- Holds a lift motor and a ball screw in line, and takes the screw's thrust of 1,350 N up or down. Datum: screw axis and the motor's mounting face; the column's axis is at x = −103.
- Motor below: 38.1 mm pilot, four M4 screws on a 47.14 mm square.
- Two legs below, 10 mm thick, at y = ±35, with M4 threads at x = ±13. The holes in their feet let the whole unit shift 0.75 mm each way, to line the screw up with its nut.
- Coupling: 25 mm across, from 8 to 40 mm up; a key must reach its clamp screws.
- Thrust bearings: a pair, 28 mm outside, from 57 to 73 mm up. They go in from below, and an M30 x 1.5 ring, 12 mm high, presses on them. Above them turns a 16.5 mm spacer.
- Room: the moving carriage passes at x = −33, and at x = −23 from 66 mm up. The cover's inside radius is 135 mm about the column.
- Cleanroom; 300 a year.

Motor and screw share one axis, so I make their seats one stepped bore. It is milled in a 6061-T6 block, with pilot and bearing seat bored in one set-up. The coupling then has little offset to take up.

- The bore narrows upward: 38.1 mm for the pilot, 32 round the coupling, M30 for the ring, 28 for the bearings. So bearings, ring and coupling go in from below.
- The bearings stop against a ledge. Upward thrust shears it over 28π x 4 = 352 mm², at 3.8 N/mm².
- The top lip has a 17.5 mm bore, 0.5 mm clear of the spacer, to hold grease back.
- A window of 24 x 32 mm, on the side away from the column, opens on the coupling's screws. An M3 hole above it takes a set screw that locks the ring.
- The tower is 42 mm square, 2 mm clear of the carriage. The foot is 56 x 80 mm and 10 mm thick. Its corners are clipped by 12 mm, as square ones would reach 137 mm from the column and hit the cover. A clip of 8 mm is not enough: the corners would still reach 134.85 mm, 0.15 mm from the cover, and the unit's shift of 0.75 mm could press them against it. With 12 mm they reach 134 mm, which leaves 1 mm, or 0.3 mm at full shift.

The part in build123d (millimetres):

```python
"""Lift housing. The motor's pilot and the seat of the screw's thrust bearings are one stepped bore; the window opens on the coupling."""

from build123d import *

UP = (0, 0, 1)
RIGHT = (1, 0, 0)
PITCH = {3: 0.5, 4: 0.7, 5: 0.8, 6: 1.0, 8: 1.25, 30: 1.5}  # metric threads, coarse up to M8
CLEAR = {3: 3.4, 4: 4.5, 5: 5.5, 6: 6.6}
LEAD_IN = 0.4


def grid_of(dx, dy, centre=(0, 0)):
    return [(centre[0] + sx * dx / 2, centre[1] + sy * dy / 2) for sx in (-1, 1) for sy in (-1, 1)]


def across(width, middle=0):
    return middle - width / 2, middle + width / 2


SCREW_Z = 209
THRUST_BEARING = (12, 28, 8)
SCREW_SPACER = 6
MOTOR_Z = 130
MOTOR_W = 57
MOTOR_PILOT = 38.1
MOTOR_SCREWS, PILOT_DEPTH = grid_of(47.14, 47.14), 4
COUPLING_D = 25
COUPLING_L = 32
COUPLING_Z = 138
THRUST_Z = SCREW_Z - SCREW_SPACER - THRUST_BEARING[2]
THRUST_SEAT = across(2 * THRUST_BEARING[2], THRUST_Z - MOTOR_Z)
TOWER_W, TOWER_H, TOWER_FOOT, TOWER_LEDGE, TOWER_LIP = 42, THRUST_SEAT[1] + 4, 10, 24, 17.5
THRUST_THREAD = 30
THRUST_RING_H = 12
THRUST_NOSE = (27.5, 4)
THRUST_RING_AT, THRUST_LOCK_AT = THRUST_SEAT[0] - THRUST_RING_H, THRUST_SEAT[0] - THRUST_NOSE[1] / 2
LEG_T = 10
LEG_Y = 35
LEG_PITCH = 26
LOW, HIGH = (Align.CENTER, Align.CENTER, Align.MIN), (Align.CENTER, Align.CENTER, Align.MAX)
CUT = Mode.SUBTRACT


def facing(point, way):
    """A place whose z axis looks along way."""
    return Location(Plane(origin=point, x_dir=RIGHT if abs(way[2]) == 1 else Vector(UP).cross(Vector(way)), z_dir=way))


def on_z(points, z, way=UP, about=(0, 0)):
    return [facing((x + about[0], y + about[1], z), way) for x, y in points]


def on_x(points, x, way, less=0):
    return [facing((x, y, z - less), way) for y, z in points]


def disc(d, z0, z1, at=((0, 0),), mode=Mode.ADD):
    with Locations(*on_z(at, z0)):
        Cylinder(d / 2, z1 - z0, align=LOW, mode=mode)


def bore(d, z0, z1, at=((0, 0),)):
    disc(d, z0, z1, at, CUT)


def drill(places, d, depth):
    with Locations(*places):
        Cylinder(d / 2, depth, align=HIGH, mode=CUT)


def break_rims(part, rims, size=LEAD_IN, about=(0, 0)):
    """Chamfers the round edges about an upright axis that are given as (diameter, height)."""
    rounds = part.edges().filter_by(GeomType.CIRCLE)
    chamfer([e for e in rounds for d, z in rims if abs(2 * e.radius - d) < 0.15 and (e.arc_center - Vector(*about, z)).length < 0.01], size)


mouth, ledge = THRUST_SEAT
with BuildPart() as housing:
    with BuildSketch() as foot:
        Rectangle(MOTOR_W - 1, 2 * LEG_Y + LEG_T)
        chamfer(foot.vertices(), 12)  # clears the cover when the unit is shifted on its legs
    extrude(amount=TOWER_FOOT)
    with BuildSketch():
        RectangleRounded(TOWER_W, TOWER_W, 5)
    extrude(amount=TOWER_H)
    bore(MOTOR_PILOT, 0, PILOT_DEPTH)
    bore(COUPLING_D + 7, 0, THRUST_RING_AT)
    bore(THRUST_THREAD, 0, mouth - 2 * PITCH[THRUST_THREAD])
    bore(THRUST_THREAD - PITCH[THRUST_THREAD], 0, mouth)
    bore(THRUST_BEARING[1], 0, ledge)
    bore(TOWER_LEDGE, 0, ledge + 1)
    bore(TOWER_LIP, 0, TOWER_H)  # a gap seal round the screw's spacer
    break_rims(housing, [(MOTOR_PILOT, 0)])
    with BuildSketch(Plane.YZ):
        with Locations((0, COUPLING_Z + COUPLING_L / 2 - MOTOR_Z + 3)):
            RectangleRounded(24, COUPLING_L, 5.5)
    extrude(amount=TOWER_W, mode=CUT)
    drill(on_x([(0, THRUST_LOCK_AT)], TOWER_W / 2, RIGHT), 3, TOWER_W / 2)  # a set screw locks the thrust ring by its nose
    bore(4, 0, TOWER_FOOT, MOTOR_SCREWS)
    bore(CLEAR[4], 0, TOWER_FOOT, grid_of(LEG_PITCH, 2 * LEG_Y))

result = housing.part
```
